- The part holds the outer ring of a motor's fixed rear bearing in its hub.
- Datum: the bearing's front face, on the shaft's axis.
- Bearing: 6205, 52 mm outside. Only the outer ring may be touched, which is solid from 44 to 52 across. The ring stands 2.0 mm proud of the hub's face.
- Hub: three 4.5 mm holes at radius 30.5, 120° apart. M4 screws come through them from behind.
- The shaft beside the bearing is 31 mm across and turns.
- Room: 77 mm across and 6 mm forward of the datum.
- Load: 60 N forward along the shaft, with a 210 N spring pushing rearward. The ring must not creep round.
- Dry, warm and closed in; 3,000 a year.

The ring must be clamped, so the plate may not bottom on the hub. A recess 1.8 mm deep takes a ring that stands 2.0 mm proud, and the remaining 0.2 mm gap puts all the screw force on the ring.

The recess is 52.1 mm across and centres the plate on the bearing. The 44 mm bore keeps it off the bearing's shields and well clear of the shaft.

The loads are small, so S235 plate will do: laser-cut, then recessed on a lathe. It is 5 mm thick, which gives each tapped M4 hole seven turns of thread without nuts. The 69 mm outside leaves 2 mm of metal beyond the threads and stays inside the 77 mm allowed. Forward of the bearing it takes 3.2 of the 6 mm.

The model, in build123d:

```python
"""Bearing retainer. z = 0 is its own front face, 3.2 mm forward of the bearing's front face; z points rearward, to the bearing."""

import math
from build123d import *

REAR_BEARING = (25, 52, 15)
RETAINER_D, RETAINER_T, RETAINER_R, RETAINER_ANGLES = 69, 5, 30.5, (90, 210, 330)
SHOULDER_D = 44
PILOT_D, PILOT_L, PILOT_CHAMFER = REAR_BEARING[1] + 0.1, 1.8, 0.3  # the retainer's recess centres it on the ring


def polar(radius, angle):
    return radius * math.cos(math.radians(angle)), radius * math.sin(math.radians(angle))


def outline(points, plane=Plane.XY):
    """A sketch through corners (x, y) or (x, y, radius)."""
    area = sum(a[0] * b[1] - a[1] * b[0] for a, b in zip(points, [*points[1:], points[0]]))
    with BuildSketch(plane) as sketch:
        Polygon(*[p[:2] for p in (points if area > 0 else points[::-1])], align=None)
        for x, y, radius in (p for p in points if len(p) > 2):
            fillet(sketch.vertices().sort_by_distance((x, y, 0))[0], radius)
    return sketch.sketch


def half_section(*points):
    """A sketch of (radius, z) corners, to revolve about z."""
    return outline(points, Plane.XZ)


RETAINER_HOLES = [polar(RETAINER_R, a) for a in RETAINER_ANGLES]

bore, pilot, floor = SHOULDER_D / 2, PILOT_D / 2, RETAINER_T - PILOT_L
with BuildPart() as retainer:
    revolve(half_section((bore, 0), (RETAINER_D / 2, 0), (RETAINER_D / 2, RETAINER_T), (pilot + PILOT_CHAMFER, RETAINER_T), (pilot, RETAINER_T - PILOT_CHAMFER), (pilot, floor), (bore, floor)), Axis.Z)
    with Locations(*RETAINER_HOLES):
        Hole(4 / 2)

result = retainer.part
```
